Upper outer face of the left outer wing panel of a survey drone.

Datum: leading edge at the panel's root; x aft, y outboard.

- Chord: 230 mm at the root, 228 at y = 150, 214 at 450, 184 at 655, 132 at 790, 62 at 868. The trailing edge is straight.
- Section: 12% thick with 3% camber, thickening to 15% at the tip.
- Neighbours: root rib flange ends at y = 3, tip cap begins at 864; the lower skin meets it at both edges.
- Inside: a foam liner 2 mm thick with a glass face is bonded to it.
- Aileron: hinge at x = 190, in a bay from y = 130 to 720, with 1.5 mm of play at each end.
- Lock screws: heads 7.6 mm across at x = 102, y = 14 and 37, reached from above.
- Load: the panel lifts 148 N at 3.5 g.
- Full sun, 40 °C; low mass matters.
- 120 a year.

With a foam liner behind it, the skin is the outer face of a sandwich, so it can be very thin. It is 0.48 mm ASA and weighs about 75 g; every further 0.1 mm would add some 16 g. ASA keeps its strength in sunlight.

Thermoforming suits a shallow half shell with no undercut at 120 a year. A hollow tool shapes the outer face, so variation in sheet thickness falls on the inside, where glue takes it up.

- The skin runs from y = 3 to 864 and ends at the wing's parting line front and rear.
- The aileron bay is routed out 3.5 mm ahead of the hinge line, so the skin shrouds the gap. Its corners have a 1.6 mm radius, which a small cutter leaves and which keeps cracks from starting.
- Two 9 mm holes let the lock screws' heads through.

The model, in CadQuery:

```python
"""Left upper skin.

The origin is the brief's datum, but x points forward here, so places aft of the leading edge are negative; y is outboard, z up.
"""

import math
import cadquery as cq

SPAN = 3000
CHORD = 230
KINK_Y = 635  # joint of centre wing and outer panel
DIHEDRAL = 3.5
WING_FOIL, TIP_THICKENING = (0.12, 0.03), 0.06  # thickness and camber
EDGE = 0.64  # half the trailing edge
SKIN, SEAM = 0.48, 0.08  # SEAM: half the glue line between two halves of a shell
PANEL_ROWS = [(0, CHORD), (150, 228), (300, 223), (450, 214), (560, 202), (655, 184), (735, 160), (790, 132), (830, 103), (868, 62)]  # station, chord
PANEL_LENGTH = round((SPAN / 2 - KINK_Y) / math.cos(math.radians(DIHEDRAL)))
PANEL_ROOT, PANEL_TIP = 3, PANEL_LENGTH - 3  # ends of the outer skins
LOCK_X = -102
LOCK_Y = (14, 37)
FLAP_CHORD = 40
SHROUD = 3.5
HINGE_X = FLAP_CHORD - CHORD
AILERON_FROM, AILERON_TO = 130, 720


def blend(rows, u):
    """The row at u, on curves that pass through the given rows and never overshoot them."""
    steps = [b[0] - a[0] for a, b in zip(rows, rows[1:])]
    rates = [[(q - p) / h for p, q in zip(a[1:], b[1:])] for a, b, h in zip(rows, rows[1:], steps)]
    slopes = [rates[0], *([2 * p * q / (p + q) if p * q > 0 else 0 for p, q in zip(a, b)] for a, b in zip(rates, rates[1:])), rates[-1]]
    k = sum(r[0] < u for r in rows[1:-1])
    h, t = steps[k], (u - rows[k][0]) / steps[k]
    return [(1 + 2 * t) * (1 - t) ** 2 * a + t * (1 - t) ** 2 * h * p + t * t * (3 - 2 * t) * b + t * t * (t - 1) * h * q for a, b, p, q in zip(rows[k][1:], rows[k + 1][1:], slopes[k], slopes[k + 1])]


def spread(a, b, count):
    return [a + (b - a) * k / (count - 1) for k in range(count)]


def curve(points):
    return cq.Edge.makeSpline(points, parameters=list(range(len(points))))


def between(a, b):
    """The closed outline of two curves that run side by side."""
    return cq.Wire.assembleEdges([curve(a), cq.Edge.makeLine(a[-1], b[-1]), curve(b[::-1]), cq.Edge.makeLine(b[0], a[0])])


def foil(chord, shape, face, inset=0.0, start=0.0, end=1.0, nose=0.0, y=0.0, count=15):
    """Points of the upper (face 1) or lower (-1) side of a four-digit section, between two fractions of the chord."""
    thick, camber = shape

    def at(t):
        f = t * t
        half = 5 * thick * chord * (0.2969 * t - 0.126 * f - 0.3516 * f**2 + 0.2843 * f**3 - 0.1036 * f**4) + EDGE * t
        return cq.Vector(nose - f * chord, y, camber * chord * (1 - ((f - 0.4) / (0.4 if f < 0.4 else 0.6)) ** 2) + face * half)

    points = []
    for t in spread(math.sqrt(start), math.sqrt(end), count):
        way = (at(t + 1e-4) - at(t - 1e-4)).normalized()
        points.append(at(t) - cq.Vector(way.z, 0, -way.x) * (face * inset))
    return points


def panel_chord(station):
    return blend(PANEL_ROWS, station)[0]


def wing_side(face, y, inset=0.0, station=0.0, start=0.0, rear=-CHORD, count=15):
    """One side of the wing at y, as far back as x = rear; the trailing edge is straight from tip to tip."""
    chord = panel_chord(station)
    return foil(chord, (WING_FOIL[0] + TIP_THICKENING * (1 - chord / CHORD) ** 2, WING_FOIL[1]), face, inset, start, (chord - CHORD - rear) / chord, chord - CHORD, y, count)


def skin_section(face, y):
    sides = []
    for inset in (0, SKIN):
        nose, *rest = wing_side(face, y, inset, station=y)
        sides.append([cq.Vector(nose.x, y, face * SEAM), *rest])
    return between(*sides)


PANEL_STATIONS = [PANEL_ROOT + (PANEL_TIP - PANEL_ROOT) * (1 - (1 - u) * (1.15 - u) / 1.15) for u in spread(0, 1, 20)]
AILERON_BAY = (-CHORD - 10, HINGE_X + SHROUD, AILERON_FROM, AILERON_TO)  # cut from both skins: x from, to, y from, to
LOCK_OPENING = 9
TRIM_RADIUS = 1.6

x0, x1, y0, y1 = AILERON_BAY
aileron_bay = (
    cq.Workplane("XY", origin=((x0 + x1) / 2, (y0 + y1) / 2, 0))
    .box(x1 - x0, y1 - y0, 60)
    .edges("|Z")
    .fillet(TRIM_RADIUS)
)
lock_openings = (
    cq.Workplane("XY")
    .pushPoints([(LOCK_X, y) for y in LOCK_Y])
    .circle(LOCK_OPENING / 2)
    .extrude(30)
)

face = 1
skin = cq.Solid.makeLoft([skin_section(face, s) for s in PANEL_STATIONS])

result = cq.Workplane(obj=skin).cut(aileron_bay).cut(lock_openings)
```
